Last gear of a toy car's wheel drive; it also serves as the wheel's bearing shaft. All positions in mm along the axle from the car's middle plane.

- Driven by an acetal pinion: 9 teeth, module 0.5, shift +0.4, face 17.5 to 22.1, axis 10.67 away. Reduction 3.78.
- Split plain bearings in ABS: 7.25 bore in walls at 22.2 to 23.7 and 30.4 to 31.9; 3.85 bore from 10.5 inward, ending on a floor at 8.7. A 2.6 hole through the floor clears the vestige of the gate on this gear's inner end.
- The pinion's own wheel, 16.6 across, turns on the same axis as the pinion between 15.5 and 17.5.
- Holds a replaceable cross axle, 4.78 across with 1.8 arms, whose inner end lies at 19.9. It must push in and pull out by hand.
- 170 rpm; 0.08 N m at peak; 33 N across the wheel at 56.5; thrust both ways.

Make 200,000 a year.

The reduction asks for 34 teeth. I make gear, journal and stub in one nylon moulding, so both bearings hold one stiff piece. Nylon suits the acetal pinion.

At peak a tooth carries 0.08 / 0.0085 = 9.4 N. On a 4 mm face with rounded roots that is about 17 MPa.

The journal starts at 7.1 mm and tapers slightly with the draft, out to 31.7. A stub of 3.7 mm runs inward to 8.9, past the neighbouring wheel, and its end takes inward thrust on the bearing's floor. A 9 mm collar, 0.1 mm from the wall, takes outward thrust.

The cross socket is 11.8 mm deep. Its guide narrows all the way in, and only the last 3 mm grips: four crush ribs, 0.2 mm wide, stand 0.05 mm into the arms' tips. That keeps the push low. About 1 mm of wall remains outside the arms.

A ring groove, 2.4 mm deep, leaves a 1.6 mm web, so the toothed disc has no thick lump to sink. The solid stub stays the thickest place, at 3.7 mm; the gate sits on its end, so that it can be packed well.

CAD program (CadQuery, mm):

```python
"""Output gear."""

from math import acos, cos, degrees, pi, radians, sin, tan
import cadquery as cq

PITCH, PLAY = 8, 0.1
CROSS_D = 4.78
CROSS_ARM = 1.8
CROSS_PLAY = 0.06
CROSS_SEAT = 3
DRAFT = 0.6
CRUSH = 0.05
AXLE_START = 19.9
AXLE_RIB, AXLE_RELIEF_D = 0.2, 2.2  # the width of the crush ribs in the axle's sockets, and the room for its gate's vestige
HALF_W = 4 * PITCH - PLAY
MODULE, PRESSURE, SHIFT, BACKLASH = 0.5, 20, 0.4, 0.1
Z_OUTPUT = 34
CHEEK_OUT = 22.2
END_FLOAT = 0.1
OUTPUT_FACE = (17.9, 21.9)
GEAR_HUB_D = 3.6
JOURNAL_D = 7
STUB_Y = 8.9
RELIEF_H = 0.7


def polar(r, angle):
    return r * cos(radians(angle)), r * sin(radians(angle))


def disc(d, z0, z1):
    return cq.Workplane("XY", origin=(0, 0, z0)).circle(d / 2).extrude(z1 - z0)


def drafted(d, z0, z1, draft=DRAFT):
    """A disc from z0 to z1; it narrows by the draft on the way."""
    height = abs(z1 - z0)
    way = cq.Vector(0, 0, 1 if z1 > z0 else -1)
    end_r = d / 2 - height * tan(radians(draft))
    return cq.Workplane(obj=cq.Solid.makeCone(d / 2, end_r, height, cq.Vector(0, 0, z0), way))


def crossed_bars(width, z0, z1, draft=0):
    """Two long bars across each other; they narrow by the draft from z0 up to z1."""
    low, high = width / 2, width / 2 - (z1 - z0) * tan(radians(draft))
    bar = (
        cq.Workplane("XZ")
        .polyline([(-low, z0), (low, z0), (high, z1), (-high, z1)])
        .close()
        .extrude(CROSS_D, both=True)
    )
    return bar.union(bar.rotate((0, 0, 0), (0, 0, 1), 90))


def involute(angle):
    return tan(angle) - angle


def half_tooth(teeth, shift, r):
    """Half the angle, in radians, that an involute tooth takes at radius r."""
    pressure, base = radians(PRESSURE), MODULE * teeth / 2 * cos(radians(PRESSURE))
    return (pi / 2 + 2 * shift * tan(pressure)) / teeth + involute(pressure) - involute(acos(min(base / r, 1)))


def spur(teeth, shift, z0, z1, addendum=1.0, dedendum=1.25):
    """An involute gear with a tooth on +X and fully rounded roots; it gives half of the backlash."""
    pitch = MODULE * teeth / 2
    root, tip = pitch + MODULE * (shift - dedendum), pitch + MODULE * (shift + addendum)
    base = pitch * cos(radians(PRESSURE))
    middle = (base + tip) / 2

    def at(r, side, k):
        return polar(r, 360 * k / teeth + side * degrees(half_tooth(teeth, shift, r) - BACKLASH / 4 / pitch))

    outline = cq.Workplane("XY", origin=(0, 0, z0)).moveTo(*at(base, -1, 0))
    for k in range(teeth):
        outline = (
            outline.threePointArc(at(middle, -1, k), at(tip, -1, k))
            .lineTo(*at(tip, 1, k))
            .threePointArc(at(middle, 1, k), at(base, 1, k))
            .threePointArc(polar(root, 360 * (k + 0.5) / teeth), at(base, -1, (k + 1) % teeth))
        )
    return outline.close().extrude(z1 - z0)


def cross_socket(mouth, floor):
    """The seat of the cross axle: a lead-in, a guide that narrows all the way, four crush ribs at its end that grip the arms' tips, and a relief in its floor."""
    seat = floor + CROSS_SEAT
    arm, across = CROSS_ARM + CROSS_PLAY, CROSS_D + CROSS_PLAY
    ribs = crossed_bars(AXLE_RIB, floor, seat).cut(disc(CROSS_D - 2 * CRUSH, floor, seat))
    grip = crossed_bars(arm, floor, seat).intersect(disc(across, floor, seat)).cut(ribs)
    relief = disc(AXLE_RELIEF_D, floor, floor - RELIEF_H)
    guide = crossed_bars(arm, seat, mouth, -DRAFT).intersect(drafted(across, seat, mouth, -DRAFT))
    lead_in = drafted(CROSS_D + 0.8, mouth, mouth - 0.8, 45)
    return grip, relief, guide, lead_in


def make_output_gear():
    end = HALF_W - 0.2
    recess = (
        cq.Workplane("XY", origin=(0, 0, OUTPUT_FACE[0] + 1.6))
        .circle(13 / 2)
        .circle(9 / 2)
        .extrude(OUTPUT_FACE[1] - OUTPUT_FACE[0] - 1.6)
    )
    gear = (
        spur(Z_OUTPUT, -SHIFT, *OUTPUT_FACE)
        .cut(recess)
        .union(disc(9, OUTPUT_FACE[1], CHEEK_OUT - END_FLOAT))  # thrust collar
        .union(drafted(JOURNAL_D + 0.1, OUTPUT_FACE[1], end))
        .union(drafted(GEAR_HUB_D + 0.1, OUTPUT_FACE[0], STUB_Y))
    )
    for tool in cross_socket(end, AXLE_START):
        gear = gear.cut(tool)
    return gear


result = make_output_gear()
```
